This axle carries the two front links of a prosthetic knee in the shank's frame. Positions are from its middle.

- Frame: two 10 mm bushes, from 21 to 28 mm each side. The axle turns in them.
- Links: one on each end, from 29 to 34 mm, with sockets of 9.93 mm bore that must grip the axle. An M4 × 12 countersunk screw through each link enters the axle's end.
- Each link pulls with up to 4.5 kN, both the same way.
- A 10 mm push rod passes the middle at right angles. Its surface comes within 7 mm of the axle's centreline; leave at least 2.5 mm between them.
- Indoor use; 10 needed a year.

From the middle of a link's socket to the middle of a bush is 7 mm, so each end bends the axle with 4.5 kN × 7 mm = 31.5 N m, and the whole length between the bushes carries it.

At the full 9.96 mm the push rod would have only 2 mm of air. I turn a waist of 8 mm over the middle 16 mm, which gives it 3. The waist is then the weakest section: 31,500 / 50.3 = 626 MPa. Tempered 42CrMo4 yields at about 900 in this size; a 7 mm waist would reach 935. Tapers 3 mm long lead back to the journals, so there is no sharp step.

The journals run with a little play in the bushes and, being 0.03 mm over the sockets, press into the links. The axle is 68 mm long, tapped M4 at both ends, and nickel-plated.

The model, in CadQuery:

```python
"""Front axle."""

import cadquery as cq

SHAFT_D = 10
PLAY = 0.04
LINK_Y = 29
LINK_SOCKET = 5
WAIST_D, WAIST_HALF = 8, 8  # lets the push rod pass the front axle
FRONT_AXLE_HALF = LINK_Y + LINK_SOCKET
THREAD_D, THREAD_PITCH, THREAD_DEPTH = 4, 0.7, 10.5
CORE_D = THREAD_D - THREAD_PITCH
CORE_DEPTH = THREAD_DEPTH + 2.5 * THREAD_PITCH

WAIST_TAPER = 3
SHAFT_R = (SHAFT_D - PLAY) / 2

axle = (
    cq.Workplane("XZ")
    .polyline([
        (0, -FRONT_AXLE_HALF),
        (SHAFT_R, -FRONT_AXLE_HALF),
        (SHAFT_R, -WAIST_HALF - WAIST_TAPER),
        (WAIST_D / 2, -WAIST_HALF),
        (WAIST_D / 2, WAIST_HALF),
        (SHAFT_R, WAIST_HALF + WAIST_TAPER),
        (SHAFT_R, FRONT_AXLE_HALF),
        (0, FRONT_AXLE_HALF),
    ])
    .close()
    .revolve(360, (0, 0), (0, 1))
    .faces("<Z or >Z").edges().chamfer(0.3)
)

for end in ("<Z", ">Z"):
    axle = axle.faces(end).workplane(origin=(0, 0, 0)).cboreHole(CORE_D, THREAD_D, THREAD_DEPTH, CORE_DEPTH)

result = axle
```
